Connect a servo to a control surface on a small racing aircraft.

- Servo arm: 1.6 mm thick, with a 1.85 mm hole 10 mm from its shaft. It swings 45 degrees each way from upright.
- Surface: a clevis with an M2 thread, whose mouth lies 16 mm from its pin; a lock nut 1.6 mm thick belongs on the thread.
- Pin to arm hole: 61 mm, adjustable by a few turns. The clevis runs in a plane 3.9 mm to one side of the arm's middle.
- Load: the stalled servo gives 170 N·mm. At the worse end of its swing the lever to the rod is 6.2 mm, so the force is 27 N, push or pull.
- Room at the arm: a half-round cover, 9 mm inside radius, centred on the arm's plane, its axis 5.5 mm above the servo shaft.
- Outdoors, often damp. No looseness beyond the hole's play.
- Two per aircraft, 10,000 a year.

The sideways step matters more than the length. At 27 N it bends the wire with 27 × 3.9 = 105 N·mm. In 1.8 mm wire that is 184 MPa; in 1.5 mm wire it would be over 300 MPa, more than soft stainless bears. So I take 1.8 mm stainless 304, which also fits the hole with 0.05 mm of play and doesn't rust.

A Z-bend hooks it into the arm without any loose part. The crossing leg is 7.8 mm between centre lines. Two bends of 2.7 mm radius leave 2.4 mm straight in it, enough for the 1.6 mm arm. A 3 mm tail beyond the second bend keeps it from slipping out.

The other end has a rolled M2 thread, 11 mm long. The clevis takes 6.5 mm and the nut 1.6 mm, which leaves nearly 3 mm for adjustment.

The part in OpenSCAD (millimetres):

```openscad
// Pushrod. Steel wire with a Z-bend for the servo arm and a rolled thread for the clevis.

$fn = 96;
eps = 0.01;

REFLEX = 4;  // with the servos centred both elevons stand so many degrees up, which trims the symmetric wing at 14 m/s
HORN_H = 16.5;
SERVO_U = -62;
SERVO_V = -8.5;
SERVO_W = 1.6;
ARM_R = 10;
ARM_Y = 4.6;
ROD_D = 1.8;
ROD_BEND_R = 2.7;
ROD_TAIL = 3;
ROD_THREAD_D = 2;
ROD_THREAD_L = 11;
CLEVIS_L = 16;
CLEVIS_GRIP = 6.5;
ARM_V = SERVO_V + ARM_Y;
ARM_LEAN = asin(HORN_H / ARM_R * sin(REFLEX));
ARM_TIP_U = SERVO_U + ARM_R * sin(ARM_LEAN);
ARM_TIP_W = SERVO_W + ARM_R * cos(ARM_LEAN);
LINK_L = norm([ARM_TIP_U, HORN_H - ARM_TIP_W]);
ROD_L = LINK_L - CLEVIS_L + CLEVIS_GRIP;

// quarter turn of wire about the origin, from +x to +y
module bend() {
    rotate_extrude(angle = 90)
        translate([ROD_BEND_R, 0])
            circle(d = ROD_D);
}

module pushrod() {
    // tail behind the servo arm
    translate([-ROD_BEND_R - ROD_TAIL, 2 * ARM_V, 0])
        rotate([0, 90, 0])
            cylinder(d = ROD_D, h = ROD_TAIL + eps);

    translate([-ROD_BEND_R, 2 * ARM_V + ROD_BEND_R, 0])
        rotate([0, 0, -90])
            bend();

    // leg through the servo arm
    translate([0, 2 * ARM_V + ROD_BEND_R - eps, 0])
        rotate([-90, 0, 0])
            cylinder(d = ROD_D, h = -2 * ARM_V - 2 * ROD_BEND_R + 2 * eps);

    translate([ROD_BEND_R, -ROD_BEND_R, 0])
        rotate([0, 0, 90])
            bend();

    // rod
    translate([ROD_BEND_R - eps, 0, 0])
        rotate([0, 90, 0])
            cylinder(d = ROD_D, h = ROD_L - ROD_THREAD_L - ROD_BEND_R + 2 * eps);

    // thread
    translate([ROD_L - ROD_THREAD_L, 0, 0])
        rotate([0, 90, 0])
            cylinder(d = ROD_THREAD_D, h = ROD_THREAD_L);
}

pushrod();
```
